On the left side of a ducted quadcopter, a video antenna must stand clear above the ducts, leaning outward about 20° from upright, with its lead protected on the way. The holder slides over a standoff, 5 mm across and 20 mm high, whose foot is the datum (+x outboard, +y to the rear); a plate closes the top and should press the holder down through an O-ring of 2 mm cord, squeezed by 0.4 mm. A fixed tongue with its face at x = -5, from 14.9 to 16.5 mm up, can stop it turning. Two ducts, 101.5 mm across with lips 28 mm up, have their axes at (59, 60.3) and (59, -49.3). The antenna is 12.2 mm across and 18 mm long with a 1.2 mm rounded top edge, and its lead ends in a plug 3.6 mm across and 11.5 mm long. It must be replaceable. We build 400 a year.

A curved tube with a cup on its end would need a costly mould, so at 400 a year it is sintered in PA12.

The sleeve has a 5.4 mm bore and is 18.4 mm high, which leaves the O-ring its squeezed 1.6 mm. A flat 4.7 mm from the axis faces the tongue and stops the holder swinging.

The tube leaves 5.5 mm behind the standoff, midway between the ducts, and bends up through 69° on a 29 mm radius. A straight plug needs about 3.6 + 11.5² / (8 × 29) = 4.2 mm to get round that bend, so the bore is 4.4 mm. A web ties tube to sleeve.

The cup has 0.4 mm of play on the antenna. Hard nylon can't stretch over it, so a finger, 5 mm wide and 9 mm long between two slits, hooks 0.5 mm over the rounded edge. The finger is curved like the cup, and its inner corners lie 0.83 mm from its neutral axis, so bending it costs about 3 × 0.5 × 0.83 / 9² = 1.5% strain, which PA12 bears. A 4 by 7 mm window lets a blade lift the antenna out.

The part in build123d (millimetres):

```python
"""Antenna holder left."""

from math import cos, radians, sin, tan
from build123d import *

FOOT_H, HUB_T, ARM_T = 5, 3, 4
BOTTOM_T = 3
BAY_H = 20
ARM_Z = FOOT_H + HUB_T
MOTOR_Z = ARM_Z + ARM_T
DECK_Z = MOTOR_Z + BOTTOM_T  # height of the standoff's foot on the craft
STANDOFF_D = 5
PRINT_PLAY, CORD_D, CORD_SQUEEZE = 0.4, 2, 0.4  # the sleeves slide on freely, and the top plate presses each down through an O-ring
SLEEVE_D = 9
SLEEVE_H = BAY_H - CORD_D + CORD_SQUEEZE
HOLDER_Y, HOLDER_Z, HOLDER_D, HOLDER_BORE = 5.5, 12, 9, 4.4  # an MMCX plug passes round the bend
HOLDER_FROM, HOLDER_RUN, HOLDER_R, HOLDER_ANGLE = 1.5, 10, 29, 69
CONE_L, CUP_L, CUP_D = 7, 19, 14.5
LATCH_W, LATCH_L, LATCH_SLIT, LATCH_BARB, LATCH_IN, LATCH_OUT = 5, 9, 0.8, 0.5, 25, 30  # hard nylon can't stretch over the antenna, so a finger on the rear side holds it
PUSH_WINDOW = (4, 7)  # a blade lifts the antenna out through this
ANTENNA_D = 12.2
ANTENNA_EDGE = 1.2
VIDEO_H = 14.4
HEAT_PAD = (32, 36, 0.5)
VIDEO_Z = DECK_Z + HEAT_PAD[2] + VIDEO_H / 2
CASE_WALL = 1.6
FLAT_OUT = 0.2
CASE_Z = VIDEO_Z + VIDEO_H / 2  # underside of the fixed tongue, on the craft
ON_FLOOR = (Align.CENTER, Align.CENTER, Align.MIN)


def polar(r, angle, about=(0, 0)):
    return (about[0] + r * cos(radians(angle)), about[1] + r * sin(radians(angle)))


def post_bore():
    """What a sleeve lacks: its bore, flared at both ends."""
    r = (STANDOFF_D + PRINT_PLAY) / 2
    with BuildPart() as bore:
        with BuildSketch(Plane.XZ):
            Polygon((0, 0), (r + 0.4, 0), (r, 0.4), (r, SLEEVE_H - 0.3), (r + 0.3, SLEEVE_H), (0, SLEEVE_H), align=None)
        revolve(axis=Axis.Z)
    return bore.part


HOLDER_BEND = (HOLDER_RUN, HOLDER_Z + HOLDER_R)
HOLDER_NECK = polar(HOLDER_R, HOLDER_ANGLE - 90, HOLDER_BEND)
CUP = Plane((HOLDER_NECK[0], HOLDER_Y, HOLDER_NECK[1]), x_dir=(0, 1, 0), z_dir=(cos(radians(HOLDER_ANGLE)), 0, sin(radians(HOLDER_ANGLE))))


def cup_barb():
    """The latch's head; its origin is in the cup's mouth. Its lower slope lies on the antenna's rounded edge."""
    bore, tip = (ANTENNA_D + PRINT_PLAY) / 2, ANTENNA_D / 2 - LATCH_BARB
    touch_r, touch_z = polar(ANTENNA_EDGE, LATCH_OUT, (ANTENNA_D / 2 - ANTENNA_EDGE, -ANTENNA_EDGE))
    root_z, tip_z = (touch_z + (touch_r - r) / tan(radians(LATCH_OUT)) for r in (bore + 0.1, tip))
    top = tip_z + (bore - tip) / tan(radians(LATCH_IN))
    with BuildPart() as barb:
        with BuildSketch(Plane.XZ):
            Polygon((bore + 0.1, root_z), (CUP_D / 2, root_z), (CUP_D / 2, top), (bore, top), (tip, tip_z), align=None)
        revolve(axis=Axis.Z)
        Box(CUP_D, LATCH_W + LATCH_SLIT, CUP_L, align=(Align.MIN, Align.CENTER, Align.CENTER), mode=Mode.INTERSECT)
    return barb.part


with BuildLine(Plane.XZ.offset(-HOLDER_Y)) as way:
    run = Line((HOLDER_FROM, HOLDER_Z), (HOLDER_RUN, HOLDER_Z))
    RadiusArc((HOLDER_RUN, HOLDER_Z), HOLDER_NECK, -HOLDER_R)
mouth = Plane((HOLDER_FROM, HOLDER_Y, HOLDER_Z), z_dir=(1, 0, 0))
with BuildPart() as holder:
    with BuildSketch(mouth):
        Circle(HOLDER_D / 2)
    sweep(path=way.line)
    with Locations(CUP):
        Cone(HOLDER_D / 2, CUP_D / 2, CONE_L, align=ON_FLOOR)
    with Locations(CUP.offset(CONE_L)):
        Cylinder(CUP_D / 2, CUP_L, align=ON_FLOOR)
    Cylinder(SLEEVE_D / 2, SLEEVE_H, align=ON_FLOOR)
    with Locations((0, 0, CASE_Z - DECK_Z - 0.5)):  # a flat that faces the fixed tongue stops it swinging
        Box(SLEEVE_D / 2 + FLAT_OUT, SLEEVE_D, CASE_WALL + 1, align=(Align.MAX, Align.CENTER, Align.MIN))
    with BuildSketch(Plane.XY.offset(HOLDER_Z)):  # a web from sleeve to tube
        Polygon((HOLDER_FROM, -SLEEVE_D / 2 + 0.8), (HOLDER_RUN + 3, HOLDER_Y - 2), (HOLDER_FROM, HOLDER_Y - 2), align=None)
    extrude(amount=HOLDER_D / 2 - 1.5, both=True)
    with BuildSketch(mouth):
        Circle(HOLDER_BORE / 2)
    sweep(path=way.line, mode=Mode.SUBTRACT)
    with Locations(mouth):
        Cylinder(HOLDER_BORE / 2, SLEEVE_D, align=(Align.CENTER, Align.CENTER, Align.MAX), mode=Mode.SUBTRACT)
    with Locations(CUP):
        Cone(HOLDER_BORE / 2, ANTENNA_D / 2 - 2, CONE_L + 1, align=ON_FLOOR, mode=Mode.SUBTRACT)
    with Locations(CUP.offset(CONE_L + 1)):
        Cylinder((ANTENNA_D + PRINT_PLAY) / 2, CUP_L, align=ON_FLOOR, mode=Mode.SUBTRACT)
    with Locations(CUP.offset(CONE_L + CUP_L)):
        add(cup_barb())
        with GridLocations(0, LATCH_W + LATCH_SLIT, 1, 2):
            Box(CUP_D, LATCH_SLIT, 2 * LATCH_L, align=(Align.MIN, Align.CENTER, Align.CENTER), mode=Mode.SUBTRACT)
    with BuildSketch(Plane(CUP.offset(CONE_L).origin, x_dir=CUP.y_dir, z_dir=CUP.x_dir)):
        RectangleRounded(*PUSH_WINDOW, 1.5)
    extrude(amount=CUP_D, mode=Mode.SUBTRACT)
    add(post_bore(), mode=Mode.SUBTRACT)

result = holder.part
```
